Design the right side wall of a cargo drone's body, which steadies a power inlet and carries the control antenna; 500 are made a year. Take the aircraft's axis on the floor plate's top as datum, x outward, y aft, z up, in mm: the plate's edge is at x 40, its 3.4 mm screw holes at (34.5, ±19), the deck at z 30, and arm roots have corners near (45, ±33). An upright XT90 inlet, 10.5 x 21 with its long side along x and two corners chamfered 3 mm at the end toward the body, has its lower end at (57.5, 7.5, 12.3). It is already soldered to 6.3 mm leads that enter at y ±7.5 (plus at -7.5), z 9.15, and a hand pushes its plug down with about 50 N. A 25 mm strap centred on y 1 crosses at z 28. The SMA socket (6.35 mm thread) points down at (48.5, -20.5, 15.5), and its 1.4 mm lead leaves the body at y -10, z 25.

Because the inlet is soldered in place first, the cover has to come down over it. The sleeve is therefore open at both ends, 13 mm high, with 0.2 mm of play all round for the glue that holds the inlet, and a 0.4 mm lead-in at its lower edge. The notches for the two leads are open at the bottom for the same reason.

Two webs, 2.5 mm thick and 13 mm deep, carry the sleeve. Their tops end at z 26.3, below the strap. A 50 N push 19 mm out from the wall bends them to about 7 MPa. The rear web reaches down to the floor plate, while the front one stops higher, for the plus lead to pass under it. The tops of the leads are at z 12.3, level with the inlet's lower end, so a front web and a sleeve that began there too would touch the insulation with their edges. Both therefore start 1 mm higher, at z 13.3.

The socket sits in a 3.5 mm shelf with two ribs on the antenna's side, and a 2.4 mm slot in the wall's top edge takes its lead. Webs, sleeve and shelf point in different directions, so the piece is printed in PA12. The wall is 2 mm, with a full-height column at each screw.

CAD program (build123d, mm):

```python
"""Right cover. Two webs pass under the strap to an upright sleeve, which comes down over its inlet, and a shelf ahead of them holds the control antenna.
Outward is -x here. The part's z 0 is the floor plate's top, but the constants named Z count from the ground."""

from build123d import *

ARM_T = 4
ARM_GAP = 22
TAPPING_PILOT = 2.3
LEAD_IN = 0.4
BASE_T = 3
Z_BASE = 69  # underside of the bottom plate
Z_LOWER = Z_BASE + BASE_T
Z_GAP = Z_LOWER + ARM_T
Z_UPPER = Z_GAP + ARM_GAP
Z_DECK = Z_UPPER + ARM_T
BAY_H = Z_DECK - Z_LOWER
WAIST_X = 40
WAIST_Y = 22
BODY_CORNER = 4
COVER_T, COVER_INSET, COVER_PLAY = 2, 1.5, 0.3
COVER_H = BAY_H - COVER_PLAY
SIDE_BOSS = (34.5, 19)
BOSS_D, BOSS_H = 7, 10
COLUMN_W = 8.5  # the side covers' bosses rise to the deck
WEB_T, WEB_H = 2.5, 13  # carry the right plug
SHELF_W, SHELF_T, SHELF_OUT, SHELF_RIB = 18, 3.5, 10, (2, 8)  # carries an antenna socket outside a cover
WING = (46, 32)  # where a side cover meets the arm's root
STACK_FOOT = 4
POWER_T = 2
POWER_IN_Y = 7.5
Z_BOARD = Z_LOWER + STACK_FOOT
SMA_D = 6.35
CONTROL_SOCKET_Y, CONTROL_SOCKET_Z = -20.5, 87.5  # the control antenna hangs from the right side, below the plates
STRAP_W, STRAP_T, STRAP_Y = 25, 2, 1
PLUG_W = 21
PLUG_T = 10.5
SLEEVE_WALL = 2
SLEEVE_PLAY = 0.2
RIGHT_PLUG_X = -57.5  # stands low and across the aircraft, so that finger and thumb take it from fore and aft
LEAD_D = 6.3
LEAD_GAP = 1  # from the leads' tops up to the front web and the sleeve
COAX_D = 1.4
COAX_Y = -10
COAX_Z = 97
UP = (0, 0, 1)
Z_LEAD = Z_BOARD + POWER_T + LEAD_D / 2  # the leads lie on the distribution board, inside the body
RIGHT_PLUG = (RIGHT_PLUG_X, POWER_IN_Y, Z_LEAD + LEAD_D / 2)  # its leads are soldered across its cups, under shrink sleeves
RIGHT_PLUG_PLACE = Location(RIGHT_PLUG, (0, 0, -90))
SIDE_X = WAIST_X - COVER_INSET
CONTROL_SOCKET = Location((-SIDE_X - SHELF_OUT, CONTROL_SOCKET_Y, CONTROL_SOCKET_Z), (180, 0, 90))


def socket_shelf():
    """Round a socket that points along z, from a wall toward -y; two ribs stand on the antenna's side."""
    with BuildPart() as shelf:
        with BuildSketch() as plan:
            with Locations((0, -SHELF_OUT - 1)):
                Rectangle(SHELF_W, SHELF_OUT + 1 + SMA_D, align=(Align.CENTER, Align.MIN))
            fillet(plan.vertices().group_by(Axis.Y)[-1], BODY_CORNER)
            Circle((SMA_D + COVER_PLAY) / 2, mode=Mode.SUBTRACT)
        extrude(amount=SHELF_T)
        with BuildSketch(*[Plane.YZ.offset(x) for x in (-SHELF_W / 2, SHELF_W / 2 - SHELF_RIB[0])]):
            Polygon((-SHELF_OUT - 1, SHELF_T), (0, SHELF_T), (-SHELF_OUT - 1, SHELF_T + SHELF_RIB[1]), align=None)
        extrude(amount=SHELF_RIB[0])
    return shelf.part


def plug_section(grow=0):
    """The keyed XT90 outline, long along y: plus toward -y, minus and the chamfers toward +y."""
    with BuildSketch() as section:
        Rectangle(PLUG_T + 2 * grow, PLUG_W + 2 * grow)
        chamfer(section.vertices().group_by(Axis.Y)[-1], 3 + 0.6 * grow)
        fillet(section.vertices().group_by(Axis.Y)[0], 1.2 + grow)
    return section.sketch


def side_wall(notches, width):
    """The +x wall between two arm roots, with two screw columns, the strap's notch, and notches that come down over the battery leads."""
    flare = [(SIDE_X, WAIST_Y + 0.5), WING, (WING[0] - 2.5, WING[1]), (SIDE_X - COVER_T, WAIST_Y + 1)]
    with BuildPart() as wall:
        with BuildSketch():
            Polygon(*flare, *[(x, -y) for x, y in reversed(flare)], align=None)
            with Locations(*[(SIDE_X, side * (SIDE_BOSS[1] + (COLUMN_W - BOSS_D) / 2)) for side in (1, -1)]):
                RectangleRounded(SIDE_X - SIDE_BOSS[0] + BOSS_D / 2, COLUMN_W, 1, align=(Align.MAX, Align.CENTER))
        extrude(amount=COVER_H)
        with Locations(*[Location((SIDE_BOSS[0], side * SIDE_BOSS[1]), (180, 0, 0)) for side in (1, -1)]):
            CounterSinkHole(TAPPING_PILOT / 2, TAPPING_PILOT / 2 + LEAD_IN, counter_sink_angle=90, depth=BOSS_H - 1.5)
        with BuildSketch(Plane.YZ.offset(SIDE_X)):
            with Locations((STRAP_Y, BAY_H)):
                Rectangle(STRAP_W + 2, 2 * STRAP_T + 1)
            with Locations(*[(y, 0) for y in notches]):
                RectangleRounded(width, 2 * (Z_LEAD - Z_LOWER) + LEAD_D + 2, 3)
        extrude(amount=-COVER_T, mode=Mode.SUBTRACT)
    return wall.part


x, y, z = RIGHT_PLUG
floor, side, place = z + LEAD_GAP - Z_LOWER, PLUG_T / 2 + SLEEVE_PLAY + WEB_T, Pos(0, 0, LEAD_GAP - Z_LOWER) * RIGHT_PLUG_PLACE
with BuildPart() as cover:
    mirror(side_wall((POWER_IN_Y, -POWER_IN_Y), LEAD_D + 1.2), about=Plane.YZ)
    with BuildSketch(Plane.YZ.offset(-SIDE_X)):  # for the antenna's lead
        with Locations((COAX_Y, BAY_H)):
            RectangleRounded(COAX_D + 1, 2 * (Z_DECK - COAX_Z) + COAX_D + 1, 1)
    extrude(amount=COVER_T, mode=Mode.SUBTRACT)
    for face, foot in ((y + side, 0), (y - side + WEB_T, floor)):  # the rear one stands on the bottom plate, the front one passes over the plus lead
        with BuildSketch(Plane.XZ.offset(-face)):
            Polygon((x, floor + WEB_H), (x, floor), (-WAIST_X, foot), (1 - SIDE_X, foot), (1 - SIDE_X, floor + WEB_H), align=None)
        extrude(amount=WEB_T)
    extrude(plug_section(SLEEVE_WALL).moved(place), amount=WEB_H, dir=UP)
    extrude(plug_section(SLEEVE_PLAY).moved(place), amount=WEB_H, dir=UP, mode=Mode.SUBTRACT)
    extrude(plug_section(SLEEVE_PLAY + LEAD_IN).moved(place), amount=LEAD_IN, dir=UP, taper=45, mode=Mode.SUBTRACT)
    add(socket_shelf().moved(Pos(0, 0, -Z_LOWER) * CONTROL_SOCKET))

result = cover.part
```
